Belts link the rollers of a cart's conveyor deck at one end, within reach of anyone loading totes. This part keeps fingers out from above and from the lane. Datum: the side frame's inner face and the line of the roller axes, in mm.

- Eleven rollers at 100 pitch. From the frame: a fixed 20 mm collar to 4, a 43 mm pulley from 4 to 36, then the 60 mm tube.
- Belts run from pulley to pulley, 12 to 28 from the frame and up to 23.3 above and below the axes.
- Loads pass 30 above the axes and must not touch.
- A fixed shelf closes the space from below, 26 under the axes.
- M6 screws come through the frame 9 above the axes, at ±150, ±350 and ±450 from the middle roller.
- No opening a finger could enter: 8 at most.
- It must lift off with rollers and belts in place.
- 60 a year.

The space is a narrow box around running belts, and the only way out is up. So the cover is one folded channel, open below, in 1.5 mm DC01 steel. It is laser-cut, folded and powder coated.

Its top lies 27 mm above the axes: 3 mm under the load and 2 mm over the belts. At 33 mm wide it ends 3 mm short of the tubes.

On the lane side, teeth 52 mm wide hang between the pulleys, in front of the belts. The 48 mm gaps clear each 43 mm pulley by 2.5 mm a side. Teeth and end walls reach to 1 mm above the shelf. Over each pulley the top runs on flat to its edge.

The leg at the frame is 28 mm deep, with 24 mm slots, open below, that drop over the collars. Six pressed-in M6 nuts in it take the screws from outside, so no hand is needed among the belts.

The part in FreeCAD (millimetres):

```python
"""Belt cover. Drawn lying on its top, which stays 3 under the load. The leg at +y is screwed to the frame; the teeth at -y close the gaps between the rollers' heads."""

import FreeCAD as App
import Part
from FreeCAD import Vector

GAUGE_16 = 1.52
RELIEF = 1.5  # corner reliefs reach this far past a bend; the inside radius is one thickness
CLINCH = {5: (6.4, 8.7, 2), 6: (8.75, 11, 4)}  # self-clinching nuts: hole, body, its height
ROLLERS = 11
ROLLER_PITCH = 100
ROLLER_D = 60
ROLLER_X = [(k - ROLLERS // 2) * ROLLER_PITCH for k in range(ROLLERS)]
GUARD_SCREWS = [(s * x, 9) for s in (-1, 1) for x in (150, 350, 450)]
AXLE_COLLAR = 20
HEAD_GAP = 4
PULLEY_D = 43
PULLEY_LONG = 32
COVER_HALF, COVER_WIDE, COVER_LEG, COVER_SLOT = 528, HEAD_GAP + PULLEY_LONG - 3, 28, PULLEY_D + 5
COVER_UP = ROLLER_D / 2 - 3
COVER_DOWN = -25


def rounded_block(long, wide, low, high, r):
    """A block along x, with its two long bottom edges rounded."""
    block = Part.makeBox(long, wide, high - low, Vector(-long / 2, -wide / 2, low))
    edges = [e for e in block.Edges
             if abs(e.CenterOfMass.z - low) < 0.01 and abs(e.CenterOfMass.y) > wide / 2 - 0.01]
    return block.makeFillet(r, edges)


def channel(long, wide, high, t):
    """Bent sheet: a floor with two walls."""
    return rounded_block(long, wide, 0, high, 2 * t).cut(rounded_block(long, wide - 2 * t, t, high, t))


def pan(wide, deep, high, t):
    """A floor with four bent walls and relieved corners."""
    corner = 2 * t + RELIEF
    ends = channel(deep - 2 * t - 1, wide, high, t).rotated(Vector(0, 0, 0), Vector(0, 0, 1), 90)
    ends = ends.cut([Part.makeBox(2 * wide, 2 * corner, 2 * corner, Vector(-wide, y - corner, -corner))
                     for y in (deep / 2, -deep / 2)])
    whole = channel(wide, deep, high, t)
    whole = whole.cut([Part.makeBox(2 * corner, 2 * deep, 2 * corner, Vector(x - corner, -deep, -corner))
                       for x in (wide / 2, -wide / 2)])
    return whole.fuse(ends).removeSplitter()


t, high, corner, edge = GAUGE_16, COVER_UP - COVER_DOWN, 2 * GAUGE_16 + RELIEF, COVER_WIDE / 2
cover = pan(2 * COVER_HALF, COVER_WIDE, high, t)

leg_cuts = [Part.makeBox(2 * COVER_HALF, t, high, Vector(-COVER_HALF, edge - t, COVER_LEG))]
slot_r = (AXLE_COLLAR + 4) / 2
for x in ROLLER_X:  # to pass the axles' collars
    leg_cuts.append(Part.makeCylinder(slot_r, t, Vector(x, edge - t, COVER_UP), Vector(0, 1, 0)))
    leg_cuts.append(Part.makeBox(2 * slot_r, t, high, Vector(x - slot_r, edge - t, COVER_UP)))
for x, z in GUARD_SCREWS:
    leg_cuts.append(Part.makeCylinder(CLINCH[6][0] / 2, t, Vector(x, edge - t, COVER_UP - z), Vector(0, 1, 0)))
cover = cover.cut(leg_cuts)

cover = cover.cut([Part.makeBox(COVER_SLOT, t, high, Vector(x - COVER_SLOT / 2, -edge, 0))
                   for x in (*ROLLER_X, -COVER_HALF, COVER_HALF)])

# over each head the top runs on flat, between two reliefs
cover = cover.cut([Part.makeBox(COVER_SLOT, corner, corner, Vector(x - COVER_SLOT / 2, -edge, 0))
                   for x in ROLLER_X])
cover = cover.fuse([Part.makeBox(COVER_SLOT - 2 * t, corner, t, Vector(x - COVER_SLOT / 2 + t, -edge, 0))
                    for x in ROLLER_X])

result = cover.removeSplitter()
Part.show(result)
```
